A toy centipede's tail ends in two long raised feelers and two trailing legs. Design them for quick assembly; 100,000 toys a year.

Datum: the floor under the tail's pivot; x forward, mm. The limbs leave the tail shell through notches 3.7 wide, centred at z 10.85. The feelers' notches run from (-4.7, ±3.4) toward (-8.8, ±6), the legs' from (0.6, ±5.6) toward (-1, ±10).

Inside, a disc 8 across turns about the pivot at this same height, and a tongue leads forward from it, swinging 20 degrees each way; its width falls from 7.76 at 0.8 ahead of the pivot to 6.4 at 7.8 ahead. Nothing may touch either. A 1.4 peg stands at (-6, 0), between faces at z 10.25 and 11.6 that close as the shell is screwed shut.

The legs should look as if they walk but not drag. A child may hang the whole toy, 0.94 N, from any one limb, or fall on them.

Four loose limbs would mean four pieces to place, so I join them in one moulding by a flat yoke. The yoke is a ring round the pivot with an inner radius of 4.5 mm, which clears the turning disc by 0.5 mm, and by 0.4 mm at the eye's pad. It is open at the front for the tongue. At full swing the tongue would run 0.04 mm into square inner corners on the yoke's ends, so I bevel these corners by 0.6 mm, which leaves a gap of 0.2 mm.

One eye at the back holds it. The eye is 1.2 mm and stretches over the 1.4 mm peg. The yoke is 1.5 mm thick in a gap of 1.35, so the closing shell clamps it.

The material is a thermoplastic elastomer, injection moulded: the limbs give way under a child and leave no hard points. Their roots are 3.7 mm thick and fill the notches. The feelers rise to about 25 mm and taper to 1.8 mm. The legs taper to 1.4 mm and end about 2 mm above the floor; hung by a leg's tip, the toy puts 0.94/1.5 = 0.6 MPa on it. A plain leg's root would be held less well. It would be no thicker than its notch, so a pull straight out would bend the yoke's free end, 2.1 x 1.5 mm, with a lever of about 3 mm: 0.94 x 3/1.1 = 2.6 MPa. A soft grade, with a modulus of about 5 MPa, stretches by half at that, and the root would be drawn out through the notch. So the first 1.2 mm of each leg's root is a flange 4.7 mm across, which stays behind the shell's wall. The wall runs aslant to it, and the flange's front edge, 0.1 mm away, bears first: on a quarter of its rim, 1.6 mm², the toy's weight is 0.94/1.6 = 0.6 MPa, which squeezes the flange by only an eighth. Ring grooves mark the joints.

The part in CadQuery (millimetres):

```python
"""Feelers. Two raised feelers and the two hindmost legs, on a yoke round the tail's post."""

import cadquery as cq

SEAM = 9  # top shells meet belly shells at this height
STRAP_T = 1.5
PEG_PAD_D = 3.2
PEG_EYE_D = 1.2  # stretched over the peg
FEELER_D = 3.7
FEELER_Z = SEAM + FEELER_D / 2
FEELER = [(-4.7, 3.4, FEELER_Z, 1.85), (-6.7, 4.7, FEELER_Z, 1.85), (-8.8, 6, FEELER_Z, 1.85), (-13.5, 8.7, 11, 1.9), (-18.5, 11.8, 12, 1.85),
          (-23.2, 15.3, 14.1, 1.7), (-27.2, 19, 17.2, 1.5), (-30.2, 22.5, 20.8, 1.2), (-31.8, 25, 23.8, 0.9)]  # x, y, z, radius
TAIL_LEG = [(0.6, 5.6, FEELER_Z, 1.85), (-0.2, 7.8, FEELER_Z, 1.85), (-1, 10, FEELER_Z, 1.85), (-2.6, 13.6, 10.7, 1.9), (-5.4, 17.2, 9.8, 1.8),
            (-9.2, 20.2, 8.2, 1.65), (-13.4, 22.4, 6, 1.35), (-17, 23.8, 4, 1), (-19, 24.5, 2.8, 0.7)]
TAIL_PEG = (-6, 0)
YOKE = (4.5, 6.6)
TAIL_ANCHOR_D, TAIL_ANCHOR_T = 4.7, 1.2  # a flange behind the wall takes a pull on the leg


def limb(path):
    """A round, tapering limb through stations (x, y, z, radius), with a blunt tip."""
    points = [cq.Vector(*p[:3]) for p in path]
    ways = [(points[min(k + 1, len(points) - 1)] - points[max(k - 1, 0)]).normalized() for k in range(len(points))]
    tip = path[-1][3]
    stations = [*zip(points, ways, (p[3] for p in path)), (points[-1] + ways[-1] * (tip * 0.7), ways[-1], tip * 0.55)]
    return cq.Solid.makeLoft([
        cq.Workplane(cq.Plane(origin=p, xDir=cq.Vector(0, 0, 1) - w * w.z, normal=w)).circle(r).val()
        for p, w, r in stations
    ])


def ring_grooves(path, stations):
    """The fine grooves that joint a limb."""
    rings = []
    for k in stations:
        before, here, after = (cq.Vector(*p[:3]) for p in path[k - 1:k + 2])
        rings.append(cq.Solid.makeTorus(path[k][3] + 0.15, 0.3, here, (after - before).normalized()))
    return rings


def jointed(path, stations):
    return limb(path).cut(*ring_grooves(path, stations))


def other_side(path):
    return [(x, -y, z, r) for x, y, z, r in path]


def anchor(path):
    """The flange on a leg's root, which can't pass its notch."""
    root, after = (cq.Vector(*p[:3]) for p in path[:2])
    return cq.Solid.makeCylinder(TAIL_ANCHOR_D / 2, TAIL_ANCHOR_T, root, after - root)


plane = cq.Workplane("XY", origin=(0, 0, FEELER_Z))
opening = plane.center(1.2 + 8 / 2, 0).rect(8, 16).extrude(STRAP_T, both=True)
bevels = (
    plane.polyline([(0.6, -4.45), (1.8, -5.43), (1.8, 5.43), (0.6, 4.45)]).close()
    .extrude(STRAP_T, both=True)
)  # bevels the ends, to clear the tongue at full swing
peg_pad = plane.center(*TAIL_PEG).circle(PEG_PAD_D / 2).extrude(STRAP_T / 2, both=True)
peg_eye = plane.center(*TAIL_PEG).circle(PEG_EYE_D / 2).extrude(STRAP_T, both=True)

feelers = (
    plane.circle(YOKE[1]).circle(YOKE[0]).extrude(STRAP_T / 2, both=True)
    .cut(opening)
    .cut(bevels)
    .union(peg_pad)
    .cut(peg_eye)
)
for path in (FEELER, TAIL_LEG):
    for p in (path, other_side(path)):
        feelers = feelers.union(cq.Workplane(obj=jointed(p, (4, 5, 6))))
for path in (TAIL_LEG, other_side(TAIL_LEG)):
    feelers = feelers.union(cq.Workplane(obj=anchor(path)))

result = feelers
```
